Needed: 10,000 rear legs a year for a folding terrace armchair. Measure heights from the floor and depths backward from the leg's flat front face.

The armrest's underside is at 668. A 22.9 mm round back post comes down through it, leaning back 8°, its axis 25 deep at that height; its lowest 59 mm belongs in the leg. It takes 400 N about 120 mm above the leg. On the front face a side rail, 50 × 20, is centred at 531 and brings 72 Nm. Pivot pins of 6 mm lie at 36 and 398.5; their heads, up to 11 across, bear 25 deep, and an 18 × 1.6 nylon washer on the front face must stand 1.0 proud. A seat rail presses 925 N sideways at 440, on a side face 19 from the centre line.

So that the chair can't tip backward, the foot must reach at least 105 deep; 180 is the limit.

The top has to hold a post and the foot has to reach far back, but the pivots need a straight front face. So only the back changes shape: it runs straight at 55 deep, then sweeps out from 355 mm height on a 1,000 mm radius to 120 at the floor. A leg 120 deep throughout would weigh about 1 kg more.

The post's socket is 23 across and 60 deep at 8°. It leans toward the front face as it goes down and still leaves 5 mm of beech there, with 7.5 at each side.

Two 10 mm dowels, 30 apart and 30 deep, hold the side rail: 72,000 / 30 = 2,400 N, or 2.5 MPa on the glue. Counterbores of 16 mm from the back bring the pin heads to 25 deep. Washer seats are 0.6 deep.

The leg is sawn from beech 120 deep with the grain running straight down into the heel, routed, bored in a jig and oiled.

The model, in CadQuery:

```python
"""Rear leg, lying along X with the floor at x = 0. Its front face is at z = 55 and looks up, so depths run down from there."""

from math import cos, radians, sin, sqrt
import cadquery as cq

BAR_ANGLE = 41
FOOT_Z = 36  # foot pivots above the floor
FOOT_TO_CROSS = 334  # along a brace bar
CROSS_TO_LINK = 162
LINK_L = 135
PIVOT_HOLE = 6.3
ARM_Z = 690  # top of the armrests
EASE = 4  # radius on the long edges of the planed stock
LEG_W = 38
FRONT_LEG_T = 25
REAR_LEG_T = 55  # takes the post's socket
REAR_FOOT, SWEEP_R = 120, 1000  # the rear leg's back sweeps out to this depth at the floor
ARM_T = 22
SIDE_RAIL_Z = 531
POST_HOLE = 23
POST_RAKE = 8
POST_BACK, POST_SOCKET = 25, 60  # the post is glued through the arm into the rear leg: behind the leg's front face, and how deep
DOWEL_D = 10
SIDE_RAIL_PITCH = 30
IN_REAR_LEG = 30
GLUE_ROOM = 1  # under each dowel and the post
HEAD_SINK_D = 16  # counterbores in the rear legs, so that front and rear take the same rivets and bolts
PIVOT_WASHER_D = 18
SEAT_DEPTH = 0.6  # each nylon washer sticks in a seat of its own diameter
COS, SIN = cos(radians(BAR_ANGLE)), sin(radians(BAR_ANGLE))
LEG_X = FOOT_TO_CROSS * COS
CROSS_Z = FOOT_Z + FOOT_TO_CROSS * SIN
LINK_X, LINK_Z = CROSS_TO_LINK * COS, CROSS_Z + CROSS_TO_LINK * SIN
LEG_LINK_Z = LINK_Z + sqrt(LINK_L**2 - (LEG_X - LINK_X) ** 2)
LEG_L = ARM_Z - ARM_T
SWEEP = REAR_FOOT - REAR_LEG_T
SWEEP_L = sqrt(SWEEP_R**2 - (SWEEP_R - SWEEP) ** 2)  # up the leg, to where its back runs straight
LEG_HOLES = [(FOOT_Z, 0), (LEG_LINK_Z, 0)]
LEG_DOWELS = [(SIDE_RAIL_Z + way * SIDE_RAIL_PITCH / 2, 0) for way in (-1, 1)]

swept_plank = (
    cq.Workplane("XZ")
    .moveTo(0, REAR_LEG_T)
    .lineTo(LEG_L, REAR_LEG_T)
    .lineTo(LEG_L, 0)
    .lineTo(SWEEP_L, 0)
    .tangentArcPoint((0, -SWEEP), relative=False)
    .close()
    .extrude(LEG_W / 2, both=True)
    .faces("|Y")
    .edges("not |Z")
    .fillet(EASE)
)

drilled_leg = (
    swept_plank.faces(">Z")
    .workplane(origin=(0, 0, REAR_LEG_T))
    .pushPoints(LEG_HOLES)
    .cboreHole(PIVOT_HOLE, PIVOT_WASHER_D, SEAT_DEPTH)
    .faces(">Z")
    .workplane(origin=(0, 0, REAR_LEG_T))
    .pushPoints(LEG_DOWELS)
    .hole(DOWEL_D, IN_REAR_LEG + GLUE_ROOM)
)

head_sinks = (
    cq.Workplane("XY", origin=(0, 0, -SWEEP))
    .pushPoints(LEG_HOLES)
    .circle(HEAD_SINK_D / 2)
    .extrude(REAR_FOOT - FRONT_LEG_T)
)

SOCKET = cq.Plane(
    origin=(LEG_L, 0, REAR_LEG_T - POST_BACK),
    xDir=(0, 1, 0),
    normal=(cos(radians(POST_RAKE)), 0, -sin(radians(POST_RAKE))),
)  # its mouth, on the rear leg
socket = cq.Workplane(SOCKET).circle(POST_HOLE / 2).extrude(POST_SOCKET, both=True)

result = drilled_leg.cut(head_sinks).cut(socket)
```
